For the servo's motor shaft we need a pinion that goes on once and stays. Datum: where the shaft's knurl begins, z up towards the shaft's end, mm.

The shaft is 1.5 mm. Its straight knurl measures 1.58 over the crests and runs to the end at z 2.4. The driven wheel is acetal, 9.2 away, from z 0.3 to 2.1: 51 teeth, module 0.3, 20° pressure angle, profile shift −0.28, 15.73 over the tips. The ratio is 5.1 to 1.

Motor and pinion are then pushed together up through a hole that narrows to 4.5 mm, with a ceiling at z 2.8.

Peak torque is 9.1 mN m, reversing, at 15,200 rpm on 6 V, greased, from −10 to 50 °C. We fit one per servo, 100,000 a year.

Brass is soft enough for the steel knurl to bite into and hard enough to run against acetal. It turns, drills and hobs quickly from rod.

Ten teeth at 20 degrees are undercut unless the profile is shifted by 0.42 or more; 0.45 is used. That puts the tips at 3.83 mm, inside the 4.5 mm passage, and the roots at 2.52 mm. Over the 1.5 mm bore 0.5 mm of brass remains, which has to stand the press fit.

The knurl is 0.08 mm larger than the bore and cuts its own grooves, so the grip doesn't rest on friction alone. A 0.15 mm lead-in at one end starts it straight.

The length is 2.4 mm, equal to the knurl, so nearly all of it grips. It also overlaps the 1.8 mm wheel by 0.3 mm at each end, which covers the end play.

The model, in build123d:

```python
"""Motor pinion."""

import math
from collections import namedtuple
from build123d import *

CENTRES = 9.2
STAGE_1 = (0.3, 10, 51, 0.45, 20, CENTRES, 0.03, 0.03)
TOPPING = 0.04  # off the pinions' diameter, to leave their tips a land
MOTOR_PINION_L = 2.4
MOTOR_PINION_BORE = 1.5
BUSH_CHAMFER = 0.15
UP = (Align.CENTER, Align.CENTER, Align.MIN)
Gear = namedtuple("Gear", "module teeth shift angle thinning topping")


def involute(angle):
    return math.tan(angle) - angle


def pinion_of(stage):
    module, teeth, _, shift, angle, _, thinning, _ = stage
    return Gear(module, teeth, shift, angle, thinning, TOPPING)


def tip_d(gear):
    return gear.module * (gear.teeth + 2 + 2 * gear.shift) - gear.topping


def root_d(gear):
    return gear.module * (gear.teeth - 2.5 + 2 * gear.shift)


def polar(radius, degrees):
    return radius * math.cos(math.radians(degrees)), radius * math.sin(math.radians(degrees))


def half_tooth(gear, radius):
    """Half the angle that an involute tooth fills at that radius, in degrees."""
    angle, pitch_r = math.radians(gear.angle), gear.module * gear.teeth / 2
    thickness = gear.module * (math.pi / 2 + 2 * gear.shift * math.tan(angle)) - gear.thinning
    roll = math.acos(min(1, pitch_r * math.cos(angle) / radius))
    return math.degrees(thickness / (2 * pitch_r) + involute(angle) - involute(roll))


def tooth_gaps(gear):
    """What the hob takes from a gear's blank: a ring with the teeth left out, whose roots are round. A tooth points along +x."""
    root, tip, pitch = root_d(gear) / 2, tip_d(gear) / 2 + 0.005, 360 / gear.teeth
    low = root + 0.2 * gear.module
    start = max(low, gear.module * gear.teeth / 2 * math.cos(math.radians(gear.angle)))
    flank = [(r, half_tooth(gear, r)) for r in (start + (tip - start) * (k / 5) ** 1.5 for k in range(6))]
    foot = flank[0][1]
    with BuildLine(mode=Mode.PRIVATE) as tooth:
        for side in (-1, 1):
            Spline(*[polar(r, side * a) for r, a in flank])
        Line(polar(tip, -flank[-1][1]), polar(tip, flank[-1][1]))
        ThreePointArc(polar(start, foot), polar(root, pitch / 2), polar(start, pitch - foot))
    outline = Wire([edge.rotate(Axis.Z, k * pitch) for k in range(gear.teeth) for edge in tooth.edges()])
    return Face(Wire.make_circle(tip + gear.module), [outline])


gear = pinion_of(STAGE_1)
with BuildPart() as part:
    Cylinder(tip_d(gear) / 2, MOTOR_PINION_L, align=UP)
    Cylinder(MOTOR_PINION_BORE / 2, MOTOR_PINION_L, align=UP, mode=Mode.SUBTRACT)
    Cone(MOTOR_PINION_BORE / 2 + BUSH_CHAMFER, MOTOR_PINION_BORE / 2, BUSH_CHAMFER, align=UP, mode=Mode.SUBTRACT)
    extrude(tooth_gaps(gear), amount=MOTOR_PINION_L, mode=Mode.SUBTRACT)

result = part.part
```
